An electronics box of about 8 kg hangs by its roof under a rover's side tube. This is the roof, 200 mm wide and 670 mm long between its neighbours: a front and a rear wall at its ends and a removable lid along its outer edge, all 10 mm thick. The back wall, also 10 mm, stands beneath its inner edge.

The tube is 40 mm wide and runs lengthwise over the roof's middle. Its underside has M5 threads at 156, 184, 456 and 484 mm from the roof's front edge. Rough ground triples the load. Dust and damp reach the box. Ten are built a year.

Hanging 8 kg at three times its weight puts 235 N on four M5 screws, 59 N each. Plywood 10 mm thick carries that if large washers spread it inside, so the roof has four plain 5.5 mm holes on its centreline and needs no frame of its own.

The thickness also has to take wood screws. Those that hold the end walls and the lid enter the roof's edges, where 2 mm pilot holes, 22 mm deep, keep a 3 mm screw in the middle of the board. Along the inner edge it is the other way round: three countersunk holes, 5 mm from the edge, let screws go down into the back wall. Their heads lie flush.

The board is routed and countersunk from above, its edges are drilled, and varnish protects it from damp.

The part in CadQuery (millimetres):

```python
"""Electronics box top, drawn where it hangs on the rover: x points to the lid, y to the rear and z up. Its front edge lies at y = 380."""

import cadquery as cq

SIDES = (-1, 1)
CLEAR = {2: 2.4, 2.5: 2.8, 3: 3.4, 4: 4.5, 5: 5.5, 6: 6.6, 8: 9, 10: 11}  # clearance holes
PILOT = {2.2: 1.8, 2.9: 2.3, 3.9: 3.1, 3: 2, 4: 2.8}  # pilot holes of tapping and wood screws
TUBE = 40
WIDTH = 1420
UNDER = 530  # underside of the side tube, and the roof's upper face
SIDE_X = (WIDTH - TUBE) / 2
HANGER_Y, HANGER_PITCH = (550, 850), 28
CASE, CASE_T = (590, 800, 370, 1060, 265, UNDER), 10
CASE_SCREW = (3, 30)


def spread(a, b, count, margin):
    return [a + margin + (b - a - 2 * margin) * k / (count - 1) for k in range(count)]


x0, x1, y0, y1, z0, z1 = CASE
d, length = CASE_SCREW
mid_z = z1 - CASE_T / 2

# The board, countersunk for the screws into the back and drilled for the hangers
top = (
    cq.Workplane("XY", origin=(x0, y0 + CASE_T, z1 - CASE_T))
    .box(x1 - x0 - CASE_T, y1 - y0 - 2 * CASE_T, CASE_T, centered=False)
    .faces(">Z").workplane(origin=(0, 0, z1))
    .pushPoints([(x0 + CASE_T / 2, y) for y in spread(y0, y1, 3, 80)])
    .cskHole(d + 0.5, 2 * d + 0.4, 90)
    .faces(">Z").workplane(origin=(0, 0, z1))
    .pushPoints([(SIDE_X, y + k * HANGER_PITCH / 2) for y in HANGER_Y for k in SIDES])
    .hole(CLEAR[5])
)

# Pilot holes for the screws through the ends and the lid, measured from the screw heads
end_points = [(x, mid_z) for x in spread(x0, x1 - CASE_T, 2, 40)]
lid_points = [(y, mid_z) for y in spread(y0, y1, 2, 65)]
front = cq.Workplane("XZ", origin=(0, y0, 0)).pushPoints(end_points).circle(PILOT[d] / 2).extrude(-(length + 2))
rear = cq.Workplane("XZ", origin=(0, y1, 0)).pushPoints(end_points).circle(PILOT[d] / 2).extrude(length + 2)
lid = cq.Workplane("YZ", origin=(x1, 0, 0)).pushPoints(lid_points).circle(PILOT[d] / 2).extrude(-(length + 2))

result = top.cut(front).cut(rear).cut(lid)
```
